A small walking robot's torso is built round its two hip servos. This part is the front wall; a rear wall shares the load. Datum: midway between the hip axes, on the servos' front faces; x sideways, z up, mm.

- Servos: axes at x ±32.5, z 0; each must come out downward for repair. Boss 13 wide, 1 proud; 20 mm horn 1.25 off the face. Pilot holes for 2 mm screws at z 20.5, 7 either side of the axis, and at z 27.5 on it.
- Stall torque: 1.67 N m each.
- Leg brackets, 26 wide, pass 18 to 23 from each hip axis and swing 80° outward and 15° inward.
- Deck: underside at z 88; M2 bolts at x ±53, 5.25 behind the datum face.
- Shoulder mounts behind: M2.5 threads at x ±52, z 45, scattering 0.6; their side walls begin at x ±57.5, and the plate stays between them.
- Chest cover pillars, M2: (±36, 81) and (0, 21).
- 2,000 a year.

The wall has to hold two stalling servos, yet leave room for horns that turn just in front of it. I make it from 1 mm 5052-H32 aluminium, laser-cut, with a single bend. The boss then ends flush with the sheet, and the horn starts 0.25 mm in front of it.

Three screws hold each servo. With the rear wall sharing, the worst screw takes 1,670 x 7.4 / (2 x 131) = 47 N, or about 24 MPa of bearing pressure on a 2 mm shank.

A 25 mm opening round each hip axis is open at the bottom, so a servo slides down and out although its boss stands in the sheet. Beside the hips the plate narrows from x ±57.2 at z 38 to x ±43 at z 7, which lets the leg bracket swing out to 80 degrees.

The top edge folds in 11 mm under the deck. Its bolt holes are slots, 3 mm long fore and aft, and the shoulder screws get 3.7 mm holes, because both meet parts placed across other bends.

The part in FreeCAD (millimetres):

```python
"""Front plate. Its outer face lies on z = 0, 1 mm in front of the brief's datum; y is up from the hip axes, and z points back to the servos."""

import math
import FreeCAD as App
import Part
from FreeCAD import Vector

SHEET = 1
BEND_R = 1
KNUCKLE = SHEET + BEND_R  # what a square bend takes from each outside size
CORNER_R = 1
SCREW_HOLE = 2.2  # clears M2 and the 2 mm self-tapping screws
SERVO_H = 40.5
SERVO_FACE = SERVO_H / 2
HORN_R = 7  # four screws on the standard 14 mm horn circle
MOUNT_NEAR, MOUNT_FAR = 20.5, 27.5  # rows of pilot holes in both faces of the case
TRIANGLE = [(MOUNT_NEAR, -HORN_R), (MOUNT_NEAR, HORN_R), (MOUNT_FAR, 0)]
TAIL_PAIR = [(MOUNT_FAR, -HORN_R), (MOUNT_FAR, HORN_R)]
SPARE_PAIR = [(14, -7.5), (14, 7.5)]
HIP_X = 32.5
TORSO_HALF = 57.5
DECK_Z = 89
PLATE_Y = SERVO_FACE + SHEET
PLATE_FLANGE = 11  # under the deck
PELVIS = (19, -7)
HIP_CLEAR_R, HIP_SLOT = 12.5, (7, 24)
WAIST = [(43, 7), (50, 31), (TORSO_HALF - 0.3, 38)]
FLANGE_BOLT = (52, 45)
FLANGE_HOLE = 3.7
BOLT_SLOT = 3  # fore and aft, in the plates' top flanges
SHOULDER_BOLTS = [(53, -15), (53, 15)]
WIRE_WINDOW = (0, 74, 20, 10)  # in the rear plate, for the head's lead
CHEST_POSTS = [(-36, 81), (36, 81), (0, 21)]


def sheet(edges):
    """A closed profile in XY, given the thickness of the sheet."""
    return Part.Face(Part.Wire(edges)).extrude(Vector(0, 0, SHEET))


def outline(*corners):
    """A polygon of sheet, its corners given anticlockwise; a third number rounds that corner."""
    points = [Vector(c[0], c[1], 0) for c in corners]
    edges = []
    starts, ends = [], []
    for i, corner in enumerate(points):
        start = end = corner
        if len(corners[i]) > 2:
            radius = corners[i][2]
            before = (points[i - 1] - corner).normalize()
            after = (points[(i + 1) % len(points)] - corner).normalize()
            angle = before.getAngle(after) / 2
            start = corner + before * (radius / math.tan(angle))
            end = corner + after * (radius / math.tan(angle))
            middle = corner + (before + after).normalize() * (radius / math.sin(angle) - radius)
        if i:
            edges.append(Part.LineSegment(ends[-1], start).toShape())
        if len(corners[i]) > 2:
            edges.append(Part.Arc(start, middle, end).toShape())
        starts.append(start)
        ends.append(end)
    edges.append(Part.LineSegment(ends[-1], starts[0]).toShape())
    return sheet(edges)


def mirrored(half):
    """The corners of one half, followed by those of the other."""
    return [*half, *[(-x, *rest) for x, *rest in reversed(half) if x]]


def holes(places, d=SCREW_HOLE):
    return [Part.makeCylinder(d / 2, SHEET, Vector(x, y, 0)) for x, y in places]


def window(x, y, width, height, radius):
    """A rounded rectangle centred on x, y."""
    w, h = width / 2, height / 2
    return outline((x - w, y - h, radius), (x + w, y - h, radius), (x + w, y + h, radius), (x - w, y + h, radius))


def slot(x, y, length, width):
    """A round-ended slot along y, centred on x, y."""
    r, reach = width / 2, (length - width) / 2
    a, b = Vector(x + r, y - reach, 0), Vector(x + r, y + reach, 0)
    c, d = Vector(x - r, y + reach, 0), Vector(x - r, y - reach, 0)
    return sheet([
        Part.LineSegment(a, b).toShape(),
        Part.Arc(b, Vector(x, y + length / 2, 0), c).toShape(),
        Part.LineSegment(c, d).toShape(),
        Part.Arc(d, Vector(x, y - length / 2, 0), a).toShape(),
    ])


posts = CHEST_POSTS
wired = False

top, half = DECK_Z - SHEET - KNUCKLE, WAIST[-1][0]

plate = outline(*mirrored([(*PELVIS, CORNER_R), (HIP_X - HIP_CLEAR_R + 2, 3), (HIP_X, 3), (*WAIST[0], CORNER_R), *[(*p, 3) for p in WAIST[1:]], (half, top)]))
hip = [*TRIANGLE, *TAIL_PAIR, *SPARE_PAIR]
cuts = holes([(HIP_X, 0), (-HIP_X, 0)], 2 * HIP_CLEAR_R)
cuts += [window(x, 0, HIP_SLOT[0], 2 * HIP_SLOT[1], CORNER_R) for x in (HIP_X, -HIP_X)]
cuts += holes([*[(s * HIP_X + b, a) for s in (1, -1) for a, b in hip], (-10, -1), (10, -1), *posts])
cuts += holes(mirrored([FLANGE_BOLT]), FLANGE_HOLE)
if wired:
    cuts.append(window(*WIRE_WINDOW, 3))
plate = plate.cut(cuts)

section = Part.Face(Part.makePolygon([
    Vector(-half, top, 0),
    Vector(-half, top, SHEET),
    Vector(half, top, SHEET),
    Vector(half, top, 0),
    Vector(-half, top, 0),
]))
bend = section.revolve(Vector(0, top, KNUCKLE), Vector(1, 0, 0), 90)

flange = outline(*mirrored([(half, 0), (half, PLATE_FLANGE - KNUCKLE, CORNER_R)]))
x, y = SHOULDER_BOLTS[1]
flange = flange.cut([slot(s * x, PLATE_Y - KNUCKLE - y, BOLT_SLOT, SCREW_HOLE) for s in (1, -1)])
flange.Placement = App.Placement(Vector(0, top + KNUCKLE, KNUCKLE), App.Rotation(Vector(1, 0, 0), 90))

result = plate.fuse([bend, flange]).removeSplitter()
Part.show(result)
```
